An overhead crane's runway stands on welded I-shaped columns. Design the plates that form the two outer faces of each column.

- The column measures 9,865 mm between its base plate (700 mm square) and its cap (480 mm square). Both are welded on.
- The web is 10 mm thick and 370 mm wide, centred on the column's axis. The plates lie against its two edges.
- Worst vertical load is 435 kN, central. The foot is anchored, and the hall holds the top sideways. Count both ends as pinned.
- Plate comes in lengths up to 6 m.
- Indoors, painted.
- Eight columns a crane, twenty cranes a year.

Buckling decides this plate, since the column is nearly 10 m tall and its web adds almost nothing in the weak direction. Two flanges 400 mm wide and 15 mm thick give 2 × 15 × 400³ / 12 = 1.6 × 10⁸ mm⁴. The pinned buckling load is then π² × 206,000 × 1.6 × 10⁸ / 9,865² = 3,340 kN, over seven times the load. Direct stress is only 435,000 / 15,700 = 28 MPa.

The 400 mm width leaves 40 mm of cap on each side for welding. Since 9,865 mm is longer than the plate supplied, each face is made from two equal lengths of 4,932.5 mm, butt welded halfway up. One drawing then covers all four flange plates of a column.

The piece is a plain rectangle cut from S355 plate. It has no holes, because every neighbour is welded to it.

The model, in CadQuery:

```python
"""Column flange."""

import cadquery as cq

RAIL_Z = 11000  # head of the runway rail; heights on runway and bridge count from here
RUNWAY_RAIL_HEIGHT = 85  # DIN 536
RUNWAY_DEPTH = 1000
COLUMN_SIDE = 400
COLUMN_FLANGE = 15
COLUMN_T = 25
COLUMN_LENGTH = RAIL_Z - RUNWAY_RAIL_HEIGHT - RUNWAY_DEPTH - 2 * COLUMN_T
COLUMN_PLATE = COLUMN_LENGTH / 2  # flanges and web are spliced halfway up

result = cq.Workplane("XY").box(COLUMN_PLATE, COLUMN_SIDE, COLUMN_FLANGE, centered=(True, True, False))
```
